Each of the camera's three drives has a large support bearing, 25 × 37 × 7 mm, whose outer ring needs a home on a 2 mm sheet plate. The plate's outer face is the datum. It has a 34 mm hole on the axis and four 3.4 mm clearance holes on the diagonals at 22 mm radius, for M3 × 8 screws from behind.

The bearing takes up to 240 N sideways. The motor alone fixes the shaft lengthways, so the outer ring must be free to move at least 0.5 mm each way, yet not escape. A 28.5 mm shoulder turns with the inner ring and passes out through your part. Another turning piece begins 10 mm from the datum.

Two of the drives need a fixed 3 mm spring pin at 21.7 mm radius, midway between two screws, as an end stop. 600 a year.

A 2 mm plate is too thin to seat a 7 mm bearing, so the seat becomes a turned ring of 6061-T6. Bore and mounting face can be cut in one chucking, which keeps them square.

The ring is 50 mm across and 9 mm high, 1 mm short of the piece that turns above it. The 37 mm seat is 8.2 mm deep for a 7 mm bearing, giving 0.6 mm of float each way. A lip 0.8 mm thick with a 34 mm bore stops the ring at one end, and the plate's own 34 mm hole stops it at the other. Both clear the 28.5 mm shoulder.

Four M3 threads at 22 mm radius leave 2 mm of metal to the seat. The pin's hole leaves 1.7 mm. All three cups have it, so there is only one part to stock. A 0.3 mm chamfer leads the bearing in.

CAD program (FreeCAD, mm):

```python
"""Bearing cup."""

import math
import FreeCAD as App
import Part
from FreeCAD import Vector

LEAD_IN = 0.3
BEARING = (25, 37, 7)  # 6805
RING_FLOAT = 0.6  # each way, of the outer ring in its H7 cup: the motor alone sets the shaft lengthways
CUP_D = 50
CUP_T = 9
CUP_DEPTH = BEARING[2] + 2 * RING_FLOAT
CUP_LIP_D = 34
CUP_BOLT_R = 22
STOP_R = 21.7
STOP_PIN = (3, 10, 0.6, 0.6, 0.36)  # spring pin: diameter, length, wall, taper, slot


def polar(r, angle):
    return r * math.cos(math.radians(angle)), r * math.sin(math.radians(angle))


def square(r):
    """Four holes on the diagonals, at radius r."""
    return [polar(r, 45 + 90 * k) for k in range(4)]


def through(part, places, d):
    """Holes along z through the part."""
    return part.cut([Part.makeCylinder(d / 2, 200, Vector(x, y, -100)) for x, y in places])


def lathe(*points):
    """Half section (radius, z) of a turned shape."""
    corners = [Vector(x, 0, z) for x, z in points]
    return Part.Face(Part.makePolygon(corners + corners[:1]))


r, seat, lip = CUP_D / 2, BEARING[1] / 2, CUP_LIP_D / 2
half = lathe((seat + LEAD_IN, 0), (r - LEAD_IN, 0), (r, LEAD_IN), (r, CUP_T - LEAD_IN), (r - LEAD_IN, CUP_T), (lip, CUP_T), (lip, CUP_DEPTH), (seat, CUP_DEPTH), (seat, LEAD_IN))
cup = half.revolve(Vector(0, 0, 0), Vector(0, 0, 1), 360)
cup = through(cup, square(CUP_BOLT_R), 3)
cup = through(cup, [(0, STOP_R)], STOP_PIN[0])

result = cup
Part.show(result)
```
